Nine wires and hoses pass through the hollow shaft of a reducer in a robot's elbow, which turns the forearm. The shaft spins at up to 4,700 rpm; a sleeve fixed to the forearm must keep them off it.

Depths count down from the forearm root's top face.
- The root has a 25 mm bore, 9 mm deep, and three M3 threads on a 31.5 mm circle.
- The spinning shaft starts 8 mm down and ends, with its pulley, at 69 mm. Its bore is 19 mm.
- Gathered, the lines measure 15.6 mm across.
- A rubber insert, 22.4 mm across before it is pressed into its 22 mm seat and 4 mm high, grips them at the top.
- The sleeve turns ±200° with the forearm, over greased lines.
- One per robot, 1,200 robots a year.

Everything hangs on 3.4 mm of diameter between the lines and the spinning bore. I give the sleeve 18 mm outside and 16.3 inside. That leaves 0.5 mm to the shaft, 0.35 mm to the lines and a wall of 0.85 mm.

So thin a tube, held at one end, has to start out straight. A head of 24.96 mm guides it in the root's bore, and tube, head and flange seat are turned in one chucking. The head begins 7 mm down, 1 mm short of the spinning shaft. The tube ends at 72.5 mm, 3.5 mm past the pulley, so no line can touch its edge.

The top is bored to 22 mm for the rubber insert, with a step for it to rest on. A 38 mm flange, 2 mm thick, takes three screws. Aluminium 6061-T6 turns cleanly at this wall, and anodising hardens it against the rubbing lines.

The model, in FreeCAD:

```python
"""Roll sleeve. z points up, and the forearm root's top face, from which depths count down, is at z = 80."""

import math
import FreeCAD as App
import Part
from FreeCAD import Vector

LEAD_IN = 0.5
PILOT_PLAY = 0.04
CLEAR = {2.5: 2.9, 3: 3.4, 4: 4.5, 5: 5.5, 6: 6.6}


def polar(radius, angle):
    return radius * math.cos(math.radians(angle)), radius * math.sin(math.radians(angle))


def bolt_circle(d, count, first=0.0):
    return [polar(d / 2, first + 360 * k / count) for k in range(count)]


def chamfered(profile):
    """Points of a turned profile whose corners are (diameter, z) or (diameter, z, chamfer)."""
    spots, out = [Vector(d / 2, 0, z) for d, z, *_ in profile], []
    for k, corner in enumerate(profile):
        near = (spots[k - 1], spots[(k + 1) % len(spots)])
        out += [spots[k] + (other - spots[k]).normalize() * corner[2] for other in near] if corner[2:] else [spots[k]]
    return out


def half_section(profile):
    points = chamfered(profile)
    return Part.Face(Part.makePolygon(points + points[:1]))


def turned(profile):
    return half_section(profile).revolve(Vector(0, 0, 0), Vector(0, 0, 1), 360)


SMALL_UNIT_LENGTH = 20
SHAFT_PROUD = 1
UNIT_SEAT = 51  # level of the flange's input side
J4_OUT = UNIT_SEAT + SMALL_UNIT_LENGTH
NOSE_ROOM = SHAFT_PROUD + 1

ROOT_TOP = 80
ROOT_GUIDE_D = 25
ROLL_SLEEVE_SCREWS = bolt_circle(31.5, 3, 90)
ROLL_FLANGE_THICKNESS = 2
ROLL_SLEEVE_TOP = ROOT_TOP + ROLL_FLANGE_THICKNESS
ROLL_SLEEVE_BORE, ROLL_SLEEVE_D, ROLL_SLEEVE_END, ROLL_FLANGE = 16.3, 18, 7.5, 38
BUSH_D, BUSH_SEAT = 22, J4_OUT + NOSE_ROOM + 1.5
ROLL_SLEEVE = [(ROLL_SLEEVE_BORE, ROLL_SLEEVE_END, 0.3), (ROLL_SLEEVE_D, ROLL_SLEEVE_END, 0.3), (ROLL_SLEEVE_D, J4_OUT + NOSE_ROOM), (ROOT_GUIDE_D - PILOT_PLAY, J4_OUT + NOSE_ROOM, LEAD_IN),
               (ROOT_GUIDE_D - PILOT_PLAY, ROOT_TOP), (ROLL_FLANGE, ROOT_TOP), (ROLL_FLANGE, ROLL_SLEEVE_TOP, 0.3), (BUSH_D, ROLL_SLEEVE_TOP, 1), (BUSH_D, BUSH_SEAT),
               (ROLL_SLEEVE_BORE, BUSH_SEAT, 0.3)]
ROLL_SLEEVE_HOLES = [Part.makeCylinder(CLEAR[3] / 2, ROLL_FLANGE_THICKNESS, Vector(x, y, ROOT_TOP)) for x, y in ROLL_SLEEVE_SCREWS]

result = turned(ROLL_SLEEVE).cut(ROLL_SLEEVE_HOLES)
Part.show(result)
```
